A cable chain's moving end must travel with a gantry robot's carriage, and this part reaches back over the cross beam to hold it. With x from the carriage's centre and y rearward, the carriage offers a level top edge from y 178 to 196, with M6 threads at x -240, -205 and -82 on y 187; the chain's foot, 140 mm wide and centred on y 715, needs M5 threads at x -315.5, y 680 and 750; and a grease cartridge needs an M10 thread at x -262, y 520. At the left end of travel a fixed post stands behind y 799, and upright cables stand at about x -333, reaching back to y 515. Allow 50 N at the chain; 180 are needed a year.

The arm is a flat cantilever 528 mm long that moves with the carriage, so I use 12.7 mm aluminium plate cut by laser. The thick plate takes the M5 and M10 threads directly.

Beside the triangular window the section is about 88 mm wide. There 50 N at 440 mm, with 26 N of the arm's own weight at 280 mm, gives about 12 MPa. The arm tips over the carriage plate's rear edge, only 9 mm behind the screws. The 50 N at 519 mm from that edge and the whole arm's 32 N at 288 mm put about 1.3 kN in each of the three countersunk M6 screws. They can hold that.

The left edge steps outward only toward the rear, so it passes about 5 mm behind the cables. The rear edge at y 790 supports the whole chain foot and clears the post by 9 mm.

The model, in build123d:

```python
"""Chain arm. Reaches from the carriage's top back over the cross beam to the Y chain's moving end; at the left end of the travel it passes behind the upright cables."""

import math
from build123d import *

PLATE = 19.05
THICK = 12.7
HEAVY_SHEET = 4.76
THIN_SHEET = 1.9
FACED = 18  # aluminium plate, faced on both sides
CLEAR = {3: 3.4, 4: 4.5, 5: 5.5, 6: 6.6, 8: 9, 10: 11, 12: 13.5, 16: 17.5}
SHOULDER = 3  # height of the datum edges that rails, racks and blocks are pushed against
STROKE = {"X": (-1145, 1055), "Y": (-1200, 1200), "Z": (-835, 65)}
OVERTRAVEL = 5
X_RANGE, Y_RANGE, Z_RANGE = ((low - OVERTRAVEL, high + OVERTRAVEL) for low, high in STROKE.values())
BEAM_TOP = 1890
RAIL = {
    30: dict(width=28, height=26, waist=20.5, pitch=80, screw=8, hole=9, head=14, sink=12, top=45, gap=6, block=60, length=97.4, steel=70, holes=40, deep=12),
    25: dict(width=23, height=22, waist=16.6, pitch=60, screw=6, hole=7, head=11, sink=9, top=40, gap=5.5, block=48, length=84, steel=58, holes=35, deep=9),
}
PAD = 12
CROSS_FRONT = 250
DECK_Z = BEAM_TOP + PAD + RAIL[30]["top"] - SHOULDER
DECK_TOP = DECK_Z + PLATE
CARRIAGE_Z = 1860
CARRIAGE_PLATE = FACED
CARRIAGE_WIDTH = 526
CARRIAGE_HIGH = 210
CARRIAGE_DEPTH = 129
BACK_REAR = CROSS_FRONT - PAD - RAIL[30]["top"] + SHOULDER
BACK_FRONT = BACK_REAR - CARRIAGE_PLATE
FRONT_REAR = BACK_FRONT - CARRIAGE_DEPTH
FRONT = FRONT_REAR - CARRIAGE_PLATE
CARRIAGE_TOP = CARRIAGE_Z + CARRIAGE_HIGH
ARM_SCREWS = (-240, -205, -82)
CHAIN_ARM = THICK
RAM_X = 20
RAM_DEPTH = 140
Z_SEAT = 9
RAM_REAR = FRONT - Z_SEAT - RAIL[25]["top"]
RAM_Y = RAM_REAR - RAM_DEPTH / 2
BRACKET_HEIGHT = 194
BUFFER = (30, 30, 8)
RAM_CAP_TOP = CARRIAGE_Z + BRACKET_HEIGHT / 2 + BUFFER[1] - Z_RANGE[0] + THICK
CHAIN = {"X": (85, 50, 140, 45, 19, 8.5), "Y": (85, 50, 140, 30, 28, 9), "Z": (60, 36, 110, 30, 14, 1)}
CHAIN_CAMBER = {"X": (6, 9, 9), "Y": (6, 9, 9), "Z": ()}
X_CHAIN_LYING = 22  # links that never leave the trough
CHAIN_END_SCREWS = (50, 35)
CHAIN_FLANGE = 28
TRAY_WIDTH = 150
TROUGH_X = -1675
TROUGH_Z = DECK_TOP + 2 * HEAVY_SHEET  # high enough for the end carriage to pass under it
X_CHAIN_START, X_CHAIN_PIN_Z = -1115, 2225
TRAY_Y = 715
TRAY_Z = 1976
Y_CHAIN_START = 130
Z_CHAIN_AT, Z_CHAIN_TURN = (5, 0), 45
CARRIAGE_CUP_AT = (-262, 520)
X, Y, Z = Vector(1, 0, 0), Vector(0, 1, 0), Vector(0, 0, 1)
DOWN = (Align.CENTER, Align.CENTER, Align.MAX)
CUT = Mode.SUBTRACT


def on(z, points):
    return [Vector(u, v, z) for u, v in points]


def stand(at, out, along=None):
    """The place of a piece whose z points along out, and whose x along along."""
    return Plane(origin=at, z_dir=out, x_dir=along).location


def holes(points, out, diameter, depth):
    with Locations(*[stand(p, out) for p in points]):
        Cylinder(diameter / 2, depth, align=DOWN, mode=CUT)


def countersunk(points, out, m, depth):
    """For ISO 10642 heads."""
    holes(points, out, CLEAR[m], depth)
    with Locations(*[stand(p, out) for p in points]):
        Cone(m / 2, 1.12 * m, 0.62 * m, align=DOWN, mode=CUT)


def outline(*corners):
    """A sketch through the corners, anticlockwise; a third number rounds that corner."""
    with BuildSketch() as sketch:
        Polygon(*[c[:2] for c in corners], align=None)
        for u, v, *radius in corners:
            if radius:
                fillet(sketch.vertices().sort_by_distance((u, v, 0))[0], radius[0])
    return sketch.sketch


def rounded(u0, u1, v0, v1, radius):
    return outline((u0, v0, radius), (u1, v0, radius), (u1, v1, radius), (u0, v1, radius))


def chain_pins(axis, turns):
    """(u, v, heading) of each link's rear pin, and of the last pin."""
    pitch, u, v, heading, pins = CHAIN[axis][0], 0, 0, 0, []
    for turn in turns:
        heading += turn
        pins.append((u, v, heading))
        u, v = u + pitch * math.cos(math.radians(heading)), v + pitch * math.sin(math.radians(heading))
    return pins + [(u, v, 180)]


def chain_turns(axis, straight):
    """The angle at each hinge while so many links lie straight before the bend."""
    _, _, _, most, count, _ = CHAIN[axis]

    def folded(total):
        turns, step = [0] * int(straight), most * (1 - straight % 1)
        while len(turns) < count - len(CHAIN_CAMBER[axis]):
            turns.append(min(step, total - sum(turns)))
            step = most
        return turns + list(CHAIN_CAMBER[axis])

    low, high = 150, 210
    while high - low > 1e-9:
        total = (low + high) / 2
        low, high = (total, high) if chain_pins(axis, folded(total))[-1][1] > CHAIN_RISE[axis] else (low, total)
    return folded(low)


X_CHAIN_Z, Y_CHAIN_Z = TROUGH_Z + THIN_SHEET + CHAIN["X"][1] / 2, TRAY_Z + THIN_SHEET + CHAIN["Y"][1] / 2
CHAIN_RISE = {
    "X": X_CHAIN_PIN_Z - X_CHAIN_Z,
    "Y": CARRIAGE_TOP + CHAIN_ARM + CHAIN["Y"][1] / 2 - Y_CHAIN_Z,
    "Z": math.ceil(CHAIN["Z"][0] / math.sin(math.radians(CHAIN["Z"][3] / 2))),
}
Z_CHAIN_WAY = X.rotate(Axis.Z, Z_CHAIN_TURN)
CHAIN_FRAME = {
    "X": stand((TROUGH_X, X_CHAIN_START + X_CHAIN_LYING * CHAIN["X"][0], X_CHAIN_Z), Z, Y),
    "Y": stand((Y_CHAIN_START, TRAY_Y, Y_CHAIN_Z), Z, X),
    "Z": stand((RAM_X + Z_CHAIN_AT[0], RAM_Y + Z_CHAIN_AT[1], RAM_CAP_TOP + CHAIN_FLANGE), Z_CHAIN_WAY, Z),
}
CHAIN_TURNS = {axis: chain_turns(axis, CHAIN[axis][5]) for axis in CHAIN}
CHAIN_PLACES = {axis: [CHAIN_FRAME[axis] * Pos(u, 0, v) * Rot(0, -a, 0) for u, v, a in chain_pins(axis, CHAIN_TURNS[axis])] for axis in CHAIN}
X_PIN, Y_PIN, Z_PIN = (CHAIN_PLACES[axis][-1].position for axis in "XYZ")
ARM_HOLES = [(x, BACK_REAR - CARRIAGE_PLATE / 2) for x in ARM_SCREWS]

front, rear, left, right, side = BACK_FRONT, TRAY_Y + TRAY_WIDTH / 2, Y_PIN.X - 155, Y_PIN.X - 20, -CARRIAGE_WIDTH / 2
with BuildPart() as arm:
    extrude(outline((side, front, 5), (-60, front, 5), (-60, 260, 30), (-150, 560, 30), (-150, 625, 15), (right, 625, 10), (right, rear, 10),
                    (left, rear, 10), (left, 560, 30), (side, 490, 30)), amount=CHAIN_ARM)
    extrude(outline((-228, 270, 12), (-115, 270, 12), (-228, 480, 8)), amount=CHAIN_ARM, mode=CUT)
    extrude(rounded(-385, -325, 580, 625, 10), amount=CHAIN_ARM, mode=CUT)
    countersunk(on(CHAIN_ARM, ARM_HOLES), Z, 6, CHAIN_ARM)
    holes([(Y_PIN.X - CHAIN_END_SCREWS[0], TRAY_Y + y * CHAIN_END_SCREWS[1], CHAIN_ARM) for y in (-1, 1)], Z, 5, CHAIN_ARM)
    holes(on(CHAIN_ARM, [CARRIAGE_CUP_AT]), Z, 10, CHAIN_ARM)

result = arm.part
```
